This winding makes one pole of a two-pole motor and lies across 115 V at 50 or 60 Hz, carrying about 0.35 A. The core is 40 mm long with a 44 mm bore, 10.5 mm of iron behind its 24 slots, and about 29 mm² of clear room in each; the pole may use four slots on each side, 37.5° to 82.5° from its centre. Beyond each core face its end turns must lie between 25.5 and 33.2 mm radius, from 8.3 to at most 30 mm high, above and inside another winding, and at one end they must bed a 15 x 7 x 3.6 mm thermal cut-out; 8,000 a year.

Turns follow from the flux that the iron can carry. Four concentric coils of 135 turns make 540, with a winding factor of 0.83. At 50 Hz the flux is 115 / (4.44 × 50 × 540 × 0.83) = 1.16 mWb. Half of it passes through 10.5 × 40 mm of back iron, at about 1.4 T.

The wire is 0.355 mm enamelled copper, 0.099 mm² in section. A slot then holds 13.4 mm² of copper, 46% of its room, which can still be inserted.

All 540 turns cross the middle of the end bundle. It reaches 23 mm above the core, where copper fills 47% of the section. The cut-out's pocket is near one end of the bundle, where only the outer coils pass. The winding is laced and varnished, so that it cannot chafe.

CAD program (CadQuery, mm):

```python
"""Main winding. One pole: four concentric coils. All 540 turns cross its middle, and fill 47% of the bundle there."""

from math import cos, radians, sin, tan
import cadquery as cq

CORE_L = 40
SLOTS = 24
SLOT_LIP = 23
SLOT_END = 30
SLOT_R = 2.5
LINER_T = 0.25
WEDGE_T = 0.8
WEDGE_LEG = 0.5
WEDGE_LAP = 2.4
COIL_BORE_R = SLOT_LIP + WEDGE_LAP + 0.1
PHASE_R = 33.2
AUX_KNEE = 8
MAIN_HEAD = 23
PHASE_GAP = 0.3
PROTECTOR, PROTECTOR_R, PROTECTOR_ANGLE = (7, 15, 3.6), 28.5, 20


def slot(inset, lip, height):
    """A round-bottomed slot along +x between parallel teeth."""
    half, r = 180 / SLOTS, SLOT_R - inset
    x, y = SLOT_END - r * sin(radians(half)), r * cos(radians(half))
    narrow = y - (x - lip) * tan(radians(half))
    return (
        cq.Workplane("XY")
        .moveTo(lip, narrow)
        .lineTo(lip, -narrow)
        .lineTo(x, -y)
        .threePointArc((SLOT_END + r, 0), (x, y))
        .close()
        .extrude(height)
    )


def end_turns(r0, r1, low, high, middle, arc):
    """A bundle of end turns, low to high above the core; the core's middle is z = 0."""
    return (
        cq.Workplane("XZ")
        .moveTo(r0, CORE_L / 2 + low)
        .rect(r1 - r0, high - low, centered=False)
        .revolve(arc, (0, 0, 0), (0, 1, 0))
        .edges("%CIRCLE")
        .fillet(1)
        .rotate((0, 0, 0), (0, 0, 1), middle - arc / 2)
    )


def coil_sides(middles, high):
    """The conductors in four neighbouring slots about each of these angles."""
    height = CORE_L / 2 + high
    # narrower between the wedge's legs
    side = slot(LINER_T + 0.02, SLOT_LIP + WEDGE_LAP, height).union(
        slot(LINER_T + WEDGE_LEG, SLOT_LIP + WEDGE_T + 0.05, height)
    )
    sides = cq.Workplane("XY")
    for middle in middles:
        for i in range(4):
            angle = middle + (i - 1.5) * 360 / SLOTS
            sides = sides.add(side.rotate((0, 0, 0), (0, 0, 1), angle))
    return sides


winding = end_turns(COIL_BORE_R, PHASE_R, AUX_KNEE + PHASE_GAP, MAIN_HEAD, 90, 176)
for side in coil_sides((30, 150), AUX_KNEE + 3).vals():
    winding = winding.union(cq.Workplane(obj=side))
winding = winding.mirror("XY", union=True)

# where only the outer coils pass, there is room for the protector
protector_bed = (
    cq.Workplane("XY")
    .box(*PROTECTOR, centered=(True, True, False))
    .translate((PROTECTOR_R, 0, CORE_L / 2 + MAIN_HEAD - PROTECTOR[2]))
    .rotate((0, 0, 0), (0, 0, 1), PROTECTOR_ANGLE)
)

result = winding.cut(protector_bed)
```
